- Carries the tool housing of a robot under its last joint. Datum: the joint's face, z = 0, with the tool below.
- Joint: a 24 mm pilot, 2.5 mm high; eight M3 screws on a 61 mm circle, 8° either side of each axis, entering 6.5 mm; a 3 mm dowel 25 mm out at 90°. The joint housing is 80 mm across. A 40 × 1.5 mm O-ring in the joint's face seals on this piece.
- Tool housing: its rim meets this piece at z = −11 and has a 61 mm bore. Eight M3 screws on a 67 mm circle, every 45° from 22.5°, come up to z = −5. One 3 mm dowel lies on that circle at 45°. Round the rim, a light ring holds a 75 × 1 mm O-ring against this piece's lower face.
- A circuit board's top is at z = −15.4. Its 3 mm wire bundle needs a stowed loop, so that the tool housing can be held 45 mm away while it is plugged in.
- Loads: 28 N m of twist, 12 N m of bending.
- 1,500 a year, IP54.

Between joint and tool there are only 11 mm, and the wire loop wants part of that. Both screw circles lie outside 54 mm, so only the rim needs full thickness. I hollow the middle from below in two steps. Inside 44 mm the roof is 4 mm thick. From there to 54 mm it is 6.5 mm, because the joint's dowel hole goes 4 mm deep there. The loop lies in this recess, above the board.

The rim takes M3 threads 8 mm deep from both sides. The two sets are 14.5° apart, so they pass each other. At 1.5 kN a screw and a friction of 0.15, the joint screws hold 8 × 1.5 × 0.15 × 30.5 = 55 N m against 28.

A spigot 60.9 mm across and 2 mm high centres the tool housing with 0.1 mm of play. The two O-rings bear on flat turned faces, clear of every hole.

The piece is turned from 6061-T6, drilled and anodised. A notch in its upper edge marks zero.

The part in CadQuery (millimetres):

```python
"""Tool base."""

import math
import cadquery as cq

LEAD = 0.5  # lead-in chamfer
PITCH = 0.5  # of M3


def polar(r, angle):
    return r * math.cos(math.radians(angle)), r * math.sin(math.radians(angle))


def circle_of(d, count):
    """Evenly spaced points on a circle; they straddle the x axis."""
    return [polar(d / 2, 180 / count + 360 * k / count) for k in range(count)]


def pairs_on(d, spread):
    """Four pairs of points on a circle; each pair straddles an axis."""
    return [polar(d / 2, 90 * k + side * spread) for k in range(4) for side in (-1, 1)]


LINK_PAIR = 8
R = 40
PILOT = 24
LINK_CIRCLE, LINK_M, LINK_L = 61, 3, 12
DOWEL, DOWEL_R = 3, 25
FLANGE_T = 5.5
TOOL_BASE_T = 11
TOOL_ROOM = 61
TOOL_SPIGOT = 2
TOOL_PLAY = 0.1
TOOL_CIRCLE = 67
TOOL_SCREWS = 8
LOOP_R, LOOP_ROOF, EAVES_R, EAVES = 22, -4, 27, -6.5  # a recess of two steps in the tool base stows the trunk's service loop


def broken(profile):
    """The corners (r, z) of a half section; one with a third number is chamfered by it."""
    points = []
    for k, (r, z, *edge) in enumerate(profile):
        for other in (profile[k - 1], profile[(k + 1) % len(profile)]) if edge else ():
            part = edge[0] / math.dist((r, z), other[:2])
            points.append((r + (other[0] - r) * part, z + (other[1] - z) * part))
        if not edge:
            points.append((r, z))
    return points


def tap(part, spots, d, depth):
    """Cuts threaded holes, each with its deeper core hole, from the part's workplane."""
    part = part.pushPoints(spots).hole(d, depth)
    return part.pushPoints(spots).hole(d - PITCH, depth + 2 * PITCH)


def ream(part, spot, d, depth):
    """Cuts a dowel hole with a chamfered mouth from the part's workplane."""
    return part.pushPoints([spot]).cskHole(d, d + 0.6, 90, depth)


TOOL_BASE = [(PILOT / 2, LOOP_ROOF, LEAD), (LOOP_R, LOOP_ROOF), (LOOP_R, EAVES, LEAD), (EAVES_R, EAVES), (EAVES_R, -TOOL_BASE_T, LEAD),
             (TOOL_ROOM / 2 - 2, -TOOL_BASE_T), (TOOL_ROOM / 2 - 2, -TOOL_BASE_T - TOOL_SPIGOT),
             ((TOOL_ROOM - TOOL_PLAY) / 2, -TOOL_BASE_T - TOOL_SPIGOT, 0.3), ((TOOL_ROOM - TOOL_PLAY) / 2, -TOOL_BASE_T), (R, -TOOL_BASE_T, 0.3),
             (R, 0, 0.3), (PILOT / 2, 0, LEAD)]

base = cq.Workplane("XZ").polyline(broken(TOOL_BASE)).close().revolve(360, (0, 0, 0), (0, 1, 0))

# the link's side
base = base.copyWorkplane(cq.Workplane("XY"))
base = tap(base, pairs_on(LINK_CIRCLE, LINK_PAIR), LINK_M, LINK_L - FLANGE_T + 1.5)
base = ream(base, polar(DOWEL_R, 90), DOWEL, DOWEL + 1)
base = base.pushPoints([(R, 0)]).hole(2, 3)  # a notch that marks the middle of the joint's range

# the tool's side, which looks down: y is reversed
below = cq.Plane(origin=(0, 0, -TOOL_BASE_T), xDir=(1, 0, 0), normal=(0, 0, -1))
base = base.copyWorkplane(cq.Workplane(below))
base = tap(base, circle_of(TOOL_CIRCLE, TOOL_SCREWS), 3, 8)
base = ream(base, polar(TOOL_CIRCLE / 2, -45), 3, 4)

result = base
```
